In a robot's wrist, a 35 mm shaft carries a bevel gear at one end and a belt pulley at the other, at up to 3,000 rpm. This part holds its two ball bearings, 35 × 62 × 14 mm, and a 40 × 56 × 8 lip seal between them, which keeps the gear's oil from the belt. The seal runs on a 40 mm sleeve between the bearings' inner rings. All distances run along the shaft from the point where the gears' axes cross. The inner bearing starts at 64 mm, behind the gear. The cast housing's face is at 97, with a 112 mm bore 40 mm deep and four M6 threads on a 129 mm circle; liquid gasket seals the joint. The pulley's hub starts at 161, and the belt pulls sideways at 185 with about 700 N. It must come out with its shaft, so the gear can be shimmed. Yearly need: 400.

The belt pulls far outside the housing, so I carry the outer bearing out to the pulley. Its centre is at 154 mm, 83 mm from the inner one, and the belt overhangs by only 31. It sees 700 × 114 / 83, about 960 N. If the sleeve ended at 105 mm, just past the housing's face, the bearings would be 27 mm apart and the outer one would see nearly 3,000 N.

So the part is a stepped sleeve, turned from C45: a 112 mm pilot, a 146 mm flange 6 mm thick, and an 80 mm nose reaching to 161. The nose keeps 9 mm of wall round the bearing. Both bearing seats are bored to 62 H7, and the 56 mm bore between them forms their shoulders and takes the seal. Four 6.6 mm holes hold the flange. With no cast shape to copy, turning gives every surface that matters.

Two fits need care. A loose pilot, 0.16 mm under its bore, would let the gear sit 0.08 mm off its axis, where its teeth allow a few hundredths; so it is turned to 112 h6, which leaves the sleeve at most 0.03 off centre in an H7 bore. And the bearing seats are H7, not tight. Belt and gear don't turn their load round the outer rings, so these won't creep, while the shaft is already 0.012 mm tight in the inner rings. Tight at both rings, a bearing would lose nearly 0.02 mm of a normal clearance of 0.006 to 0.020, and run hot.

The part in CadQuery (millimetres):

```python
"""Long cartridge."""

import cadquery as cq

PILOT_PLAY = 0.01  # taken off a large pilot that centres a gear: the middle of h6

TILT_LENGTH = 100  # of the reducer of the wrist's tilt axis, A5; the belt drives it
FORK_FLOOR = 97
A5_FACE = 62
LARGE_BEARING = (35, 62, 14)
LARGE_BACK = 64
LARGE_SEAL = (40, 56, 8)
LARGE_CARTRIDGE = (112, 129, 146)
CARTRIDGE_FLANGE = 6
PULLEY_NOSE = 5
FAR_PULLEY = A5_FACE + TILT_LENGTH + PULLEY_NOSE
LONG_CARTRIDGE_END, LONG_CARTRIDGE_NOSE = FAR_PULLEY - 6, 80  # the A5 cross shaft's outer bearing stands right behind its pulley
CLEAR = {6: 6.6}

pilot, circle, flange = LARGE_CARTRIDGE
r, bore, w = (pilot - PILOT_PLAY) / 2, LARGE_BEARING[1] / 2, LARGE_BEARING[2]  # the bearings' seats are H7: only their inner rings are tight
seal, nose = LARGE_SEAL[1] / 2, LONG_CARTRIDGE_NOSE / 2
back, end = LARGE_BACK, LONG_CARTRIDGE_END
top = FORK_FLOOR + CARTRIDGE_FLANGE

# A sleeve with a shoulder between two bearings, which holds the lip seal; its flange bears at FORK_FLOOR.
LONG_CARTRIDGE_SECTION = [
    (bore, back + 1.5), (bore + 0.5, back + 1),
    (r - 1, back + 1), (r, back + 2),
    (r, FORK_FLOOR), (flange / 2, FORK_FLOOR),
    (flange / 2, top), (nose, top),
    (nose, end - 0.5), (nose - 0.5, end),
    (bore + 0.5, end), (bore, end - 0.5),
    (bore, end - w), (seal + 0.5, end - w),
    (seal, end - w - 0.5), (seal, back + w),
    (bore, back + w),
]

sleeve = (
    cq.Workplane("XZ")
    .polyline(LONG_CARTRIDGE_SECTION)
    .close()
    .revolve(360, (0, 0, 0), (0, 1, 0))
)

# Clearance holes for the flange's screws, right through.
bolts = (
    cq.Workplane("XY", origin=(0, 0, top))
    .polarArray(circle / 2, 45, 360, 4)
    .circle(CLEAR[6] / 2)
    .extrude(-CARTRIDGE_FLANGE)
)

result = sleeve.cut(bolts)
```
